The base of a rolling toy foot is split on its mid-plane, and this is the outward half of the right one, 60,000 a year; all sizes are from the floor point under the ankle. At 34.2 mm up it holds two 4 mm pins, the ankle's and a levelling link's 22 mm behind, both ending 28.5 mm out; at 15 mm up run a driven 3.5 mm axle 50 mm ahead and an idle 3 mm one 48 mm behind, both ending 25 mm out, with 30 mm wheels 4.5 mm wide on the mid-plane. A gearbox fills 5 to 22 mm out, 13.7 to 60.9 mm ahead and 4.1 to 34.5 mm up, and reacts 0.2 N m; three 2.6 mm screws join the halves (2 mm ahead, 10.5 up; 28 ahead, 39.3 up; 24 behind, 22 up), two more hold the upper shell (46 ahead, 48.2 up; 44.5 behind, 39.8 up), and a 33 mm ankle cap has pegs 10 mm above and below the pin.

Everything the foot carries lies across it, so a split on the mid-plane lets axles and gearbox drop in and lets one pull form every bore. I mould it in black ABS, 1.8 mm thick and unpainted, since soles scuff.

The axles run in bores of 3.65 and 3.15 mm. The driven axle's starts 22.2 mm out, just clear of the gearbox. One rib behind the gearbox and one over it, each 0.2 mm away, keep it from turning with the wheel.

The ankle pin has 0.1 mm of play. The link's pin lies in a level slot with 0.2 mm more each way, because two round holes would bind if the halves were slightly out of line.

Slots in the sole clear each wheel by 2 mm at the side. Two lugs for the upper's screws stand above the rim, 8.5 mm long from the mid-plane outward, with ribs beneath them. Outside are a round seat for the ankle cap and four studs along the front half.

The part in CadQuery (millimetres):

```python
"""Right foot outer."""

import math
import cadquery as cq

WALL = 1.8
DRAFT = 1.5  # outer walls, degrees
CORE_DRAFT = 0.6  # ribs, bosses and bores
SEAM = 0.1  # between pieces that lie on each other
FAR = 90  # runs right through a half shell
PEG_HOLE = 3.1
PILOT_D = 2.05
BOSS_D = 5.2
REGISTER = 0.8  # a boss enters the end of its well
SHAFT_RUN = 3.15
OUTPUT_RUN = 3.65
PIVOT_D = 4
CLOSE_FIT = 0.1  # play in the bores that keep the robot upright, and in the neck's
LEAD_IN = 0.3  # chamfer at a bore's mouth
MODULE = 0.5
PINION_TEETH = 10
WHEEL_TEETH = 33
GEAR_CENTRES = MODULE * (PINION_TEETH + WHEEL_TEETH) / 2
GEAR_AXES = [(0.6 * GEAR_CENTRES * k, 0.8 * GEAR_CENTRES * (k % 2)) for k in range(5)]  # motor, three pins, output
OUTPUT_X = GEAR_AXES[-1][0]
CASE_WALL = 1.5
GEARBOX_H = 17
LINK_Y = 22  # the link that keeps the sole level, behind hip and ankle
ANKLE_DRUM = [(36, 0), (35.5, 10, 6), (30.5, 15.6, 6), (20, 17, 30), (0, 17.2)]
CAP_PEG = 10  # knee and ankle caps have two pegs, this far above and below the centre
LINK_HUB = 6
ANKLE_H = 34.2
FOOT = ((1.6, -68, 63, 29, 0.9), (9, -71, 67.5, 34.8, 0.86), (21, -72.5, 70, 38.3, 0.8), (33, -71.5, 67, 37.2, 0.8), (41, -69.5, 55, 34.4, 0.81),
        (46.5, -64, 42, 32, 0.81), (53, -46, 27, 29.3, 0.78), (58.5, -30, 17, 26, 0.75), (62.5, -19, 9, 22, 0.72))
TOE_FACET = [(-80, -2), (-62.5, -2), (-73.8, 32), (-80, 32)]
FOOT_RIM = [(-80, 39.5), (-46, 42.6, 40), (-16, 54.5, 20), (12, 54, 20), (30, 36, 25), (60, 30, 20), (76, 30)]  # between base and upper, in side view
ANKLE_CAP_R = 16.6
ANKLE_SEAT = 30
WHEEL_R = 15
TYRE_W = 4.5
WHEEL_HUB = 4.7
FRONT_AXLE = -50
REAR_AXLE = 48
AXLE_L = 50
FOOT_GEARBOX_X = -5  # the motor's face
FOOT_SCREWS = [(-2, 10.5, 19), (-28, 39.3, 19), (24, 22, 19)]  # y, z, pilot depth
UPPER_SCREWS, LUG_L = [(-46, 48.2, 37), (44.5, 39.8, 26.5)], 8.5  # y, z and the foot of the lug's rib
FOOT_STUDS = [(-28, 20.5), (-38, 19), (-48, 17.2), (-58, 14.8)]
ANKLE_PIN_END = 28.5
PIN_SLOT = 0.2  # each way, for the scatter between the foot's halves
X = cq.Vector(1, 0, 0)
Z = cq.Vector(0, 0, 1)


def tan(degrees):
    return math.tan(math.radians(degrees))


def oblong(x0, x1, y0, y1, r=0):
    return [(x0, y0, r), (x1, y0, r), (x1, y1, r), (x0, y1, r)]


def outline(workplane, corners, inset=0.0):
    """A closed wire with rounded corners, set in all round by inset."""
    points = [cq.Vector(c[0], c[1], 0) for c in corners]
    hand = math.copysign(1, sum(a.cross(b).z for a, b in zip(points, points[1:] + points[:1])))
    turns = []
    for k, (corner, here) in enumerate(zip(corners, points)):
        come = (here - points[k - 1]).normalized()
        go = (points[(k + 1) % len(points)] - here).normalized()
        here = here + Z.cross(come + go) * (hand * inset / (1 + come.dot(go)))
        bend = math.atan2(come.cross(go).z, come.dot(go))
        r = max(corner[2] - inset * hand * math.copysign(1, bend), 0.3) if corner[2:] and corner[2] else 0
        reach, sag = r * math.tan(abs(bend) / 2), r / math.cos(bend / 2) - r
        turn = (here - come * reach, here + (go - come).normalized() * sag, here + go * reach) if r else (here,)
        turns.append([p.toTuple()[:2] for p in turn])
    path = workplane.moveTo(*turns[0][0])
    for k, turn in enumerate(turns):
        if k:
            path = path.lineTo(*turn[0])
        if turn[1:]:
            path = path.threePointArc(turn[1], turn[2])
    return path.close()


def slab(corners, start, end, draft=CORE_DRAFT):
    """An outline in side view, extruded from one x to another; it narrows by the draft."""
    levels = [(start, 0.0), (end, abs(end - start) * tan(draft))]
    wires = [outline(cq.Workplane("YZ", origin=(x, 0, 0)), corners, inset).val() for x, inset in levels]
    return cq.Solid.makeLoft(wires, True)


def rod(at, way, d, length, draft=CORE_DRAFT):
    """A round post or bore of diameter d at its start; it narrows by the draft."""
    if draft:
        return cq.Solid.makeCone(d / 2, d / 2 - length * tan(draft), length, at, way)
    return cq.Solid.makeCylinder(d / 2, length, at, way)


def turned(profile, at, way):
    """A body of revolution from corners (radius, height); its axis runs level."""
    plane = cq.Plane(origin=at.toTuple(), xDir=way.cross(Z).toTuple(), normal=(0, 0, 1))
    return outline(cq.Workplane(plane), profile).revolve(360, (0, 0, 0), (0, 1, 0))


def steps_passed(marks, s):
    """How many of the rising marks lie at or below s."""
    return sum(mark <= s for mark in marks)


def faired(rows, steps=240):
    """Close rows on smooth curves that pass through the given ones and never overshoot them."""
    spans = [math.hypot(b[0] - a[0], max(abs(v - u) for u, v in zip(a[1:4], b[1:4]))) for a, b in zip(rows, rows[1:])]
    rates = [[(v - u) / h for u, v in zip(a, b)] for a, b, h in zip(rows, rows[1:], spans)]
    slopes = [rates[0], *([2 * p * q / (p + q) if p * q > 0 else 0 for p, q in zip(a, b)] for a, b in zip(rates, rates[1:])), rates[-1]]
    marks, out = [sum(spans[:k]) for k in range(len(spans) + 1)], []
    for i in range(steps + 1):
        s = marks[-1] * i / steps
        k = min(steps_passed(marks, s), len(spans)) - 1
        t, h = (s - marks[k]) / spans[k], spans[k]
        out.append([(1 + 2 * t) * (1 - t) ** 2 * a + t * (1 - t) ** 2 * h * p + t * t * (3 - 2 * t) * b + t * t * (t - 1) * h * q for a, b, p,
                    q in zip(rows[k], rows[k + 1], slopes[k], slopes[k + 1])])
    return out


def section(z, y0, y1, width, full, lean, kink):
    """One section of a skin, on the +x side. Fullness 0.55 is an ellipse and 0.9 nearly square."""
    mid, edge = (y0 + y1) / 2, full * width * tan(kink)
    front = [(0, y0), (full * width, y0 + edge), (width, mid + full * (y0 - mid)), (width, mid)]
    back = [(width, mid), (width, mid + full * (y1 - mid)), (full * width, y1 - edge), (0, y1)]
    edges = [cq.Edge.makeBezier([cq.Vector(x, y, z + lean * x) for x, y in c]) for c in (front, back)]
    return cq.Wire.assembleEdges([*edges, cq.Edge.makeLine(cq.Vector(0, y1, z), cq.Vector(0, y0, z))])


def skin(rows, wall=0.0, kink=2, count=11):
    """Half a sculpted body lofted along Z, or the room that is left inside it by a wall.
    It has draft away from x = 0."""
    rows = [(*rows[0], tan(DRAFT)), *((*r, 0) for r in rows[1:-1]), (*rows[-1], -tan(DRAFT))]
    fine = faired(rows)
    heights, sections = [r[0] for r in fine], []
    low, high = heights[0] + wall, heights[-1] - wall
    place = lambda z, k: k + (z - heights[k]) / (heights[k + 1] - heights[k])
    first, last = (place(z, min(max(steps_passed(heights, z) - 1, 0), len(fine) - 2)) for z in (low, high))
    for i in range(count):
        s = first + (last - first) * i / (count - 1)
        k = min(max(int(s), 0), len(fine) - 2)
        a, b = fine[k], fine[k + 1]
        row = [u + (v - u) * (s - k) for u, v in zip(a, b)]
        for n, way in ((1, 1), (2, -1), (3, -1)):
            row[n] += way * wall * min(math.hypot(1, (b[n] - a[n]) / (b[0] - a[0])), 3.5)
        sections.append(section(*row, kink))
    return cq.Solid.makeLoft(sections)


def boss(at, way, length=FAR):
    return rod(at, way, BOSS_D, length, -CORE_DRAFT)


def pilot(at, way, depth):
    return rod(at, way, PILOT_D, depth, 0.55)


def bore(at, way, d, length, land=2.5):
    """A bearing bore: a straight land at its start, then opening by the draft."""
    return turned([(0, 0), (d / 2, 0), (d / 2, land), (d / 2 + (length - land) * tan(CORE_DRAFT), length), (0, length)], at, way)


def lead_in(at, way, d):
    """The chamfer at the mouth of a bore that runs along way."""
    return rod(at, way, d + 2 * LEAD_IN, 2 * LEAD_IN, 45)


def foot_skin(wall=0.0):
    body = cq.Workplane(obj=skin(FOOT, wall, kink=1.5, count=15))
    return body.cut(slab([(y + wall, z) for y, z in TOE_FACET], 0, 40, -1))


def above_rim(reach=80):
    """All that lies above the rim of the foot's base; the rim falls a little to each side, for draft."""
    corners = [(-reach - 1, FOOT_RIM[0][1]), *FOOT_RIM, (reach, FOOT_RIM[-1][1]), (reach, reach), (-reach - 1, reach)]
    right, left = (slab(corners, 0, side * reach, -CORE_DRAFT) for side in (1, -1))
    return cq.Workplane(obj=right).union(left)


def wheel_slots():
    return [slab(oblong(y - 11.5, y + 11.5, 0, 9.5), 0, 4.2, DRAFT) for y in (FRONT_AXLE, REAR_AXLE)]


def surface_x(body, y, z):
    """Where a line along X leaves a body."""
    line = cq.Edge.makeLine(cq.Vector(1, y, z), cq.Vector(FAR, y, z))
    return max(v.X for v in line.intersect(body.val()).Vertices())


def foot_half():
    """The +x half of a foot's base, on the outer side and with the gearbox."""
    axles = [cq.Vector(0, y, WHEEL_R) for y in (FRONT_AXLE, REAR_AXLE)]
    ankle, lid = cq.Vector(ANKLE_SEAT, 0, ANKLE_H), GEARBOX_H - FOOT_GEARBOX_X
    pins = [cq.Vector(0, y, ANKLE_H) for y in (0, LINK_Y)]
    pegs = [ankle + Z * (CAP_PEG * s) for s in (1, -1)]
    joints = [cq.Vector(-REGISTER, y, z) for y, z, _ in FOOT_SCREWS]
    motor = cq.Vector(0, FRONT_AXLE + OUTPUT_X, WHEEL_R)
    starts, runs = (lid + 0.2, WHEEL_HUB + 0.3), (OUTPUT_RUN, SHAFT_RUN)

    outside = foot_skin()
    body = outside
    for y, z in FOOT_STUDS:
        at = cq.Vector(surface_x(outside, y, z), y, z)
        body = body.union(turned([(0, -3), (2.3, -3), (2.2, 1.6, 1.9), (0, 1.6)], at, X))

    # the room inside, less all that stands in it
    posts = [rod(ankle - X * WALL, X, 2 * (ANKLE_CAP_R + 0.2 + WALL), 15, -DRAFT)]
    posts += [rod(at + X * x, X, d + 2.9, FAR, -CORE_DRAFT) for at, x, d in zip(axles, starts, runs)]
    posts += [rod(at + X * (x + 0.3), X, PIVOT_D + 3.4, FAR, -CORE_DRAFT) for at, x in zip(pins, (ANKLE_DRUM[-1][1], LINK_HUB))]
    posts += [boss(at + X * REGISTER, X) for at in joints]
    # ribs under the lugs for the upper; the heel's begins beside the wheel
    posts += [slab(oblong(y - 0.8, y + 0.8, foot, z + 2), TYRE_W * (foot < 2 * WHEEL_R), FAR, -0.5) for y, z, foot in UPPER_SCREWS]
    # a rib behind the gearbox and one over it keep it from turning
    posts += [slab(oblong(motor.y + 10.7, motor.y + 10.7 + CASE_WALL, 17.5, 27), 12, FAR, -0.5),
              slab(oblong(-43, -35, 34.7, 34.7 + WALL), 12, FAR, -0.5)]
    posts.append(rod(motor + X * (lid + 0.2), X, 3.2, FAR, -CORE_DRAFT))
    room = foot_skin(WALL)
    for post in posts:
        room = room.cut(post)
    body = body.cut(room)

    body = body.cut(above_rim())
    body = body.cut(rod(ankle, X, 2 * (ANKLE_CAP_R + 0.2), 15, -DRAFT))

    for at, (_, _, depth) in zip(joints, FOOT_SCREWS):
        body = body.union(rod(at + X * REGISTER, -X, BOSS_D, REGISTER, 0)).cut(pilot(at, X, depth))
    for y, z, foot in UPPER_SCREWS:
        at = cq.Vector(0, y, z)
        body = (
            body.union(boss(at, X, LUG_L))
            .union(slab(oblong(y - 0.8, y + 0.8, max(foot, 2 * WHEEL_R + 1), z - 2), 0, LUG_L, -0.5))
            .cut(pilot(at, X, 7.2))
        )

    for at, x, d in zip(axles, starts, runs):
        body = body.cut(rod(at + X * (AXLE_L / 2 + 0.4), -X, d, AXLE_L / 2 + 0.4 - x, -0.5))
        body = body.cut(lead_in(at + X * x, X, d + 0.15))
    for at in pins:  # a close fit
        body = body.cut(bore(at + X * ANKLE_PIN_END, -X, PIVOT_D + CLOSE_FIT, ANKLE_PIN_END, 3.5))

    # the link's pin lies in a level slot, and its boss is cored beyond the pin's end
    at, r = pins[1], (PIVOT_D + CLOSE_FIT) / 2
    slot = oblong(at.y - r - PIN_SLOT, at.y + r + PIN_SLOT, at.z - r, at.z + r, r - SEAM)
    body = body.cut(slab(slot, ANKLE_PIN_END, 0, -CORE_DRAFT))
    body = body.cut(rod(at + X * ANKLE_PIN_END, X, PIVOT_D - 1, surface_x(outside, at.y, at.z) - ANKLE_PIN_END - WALL))

    for hole in [rod(at, -X, PEG_HOLE, 3, 0) for at in pegs] + wheel_slots():
        body = body.cut(hole)
    return body


result = foot_half().mirror("YZ")
```
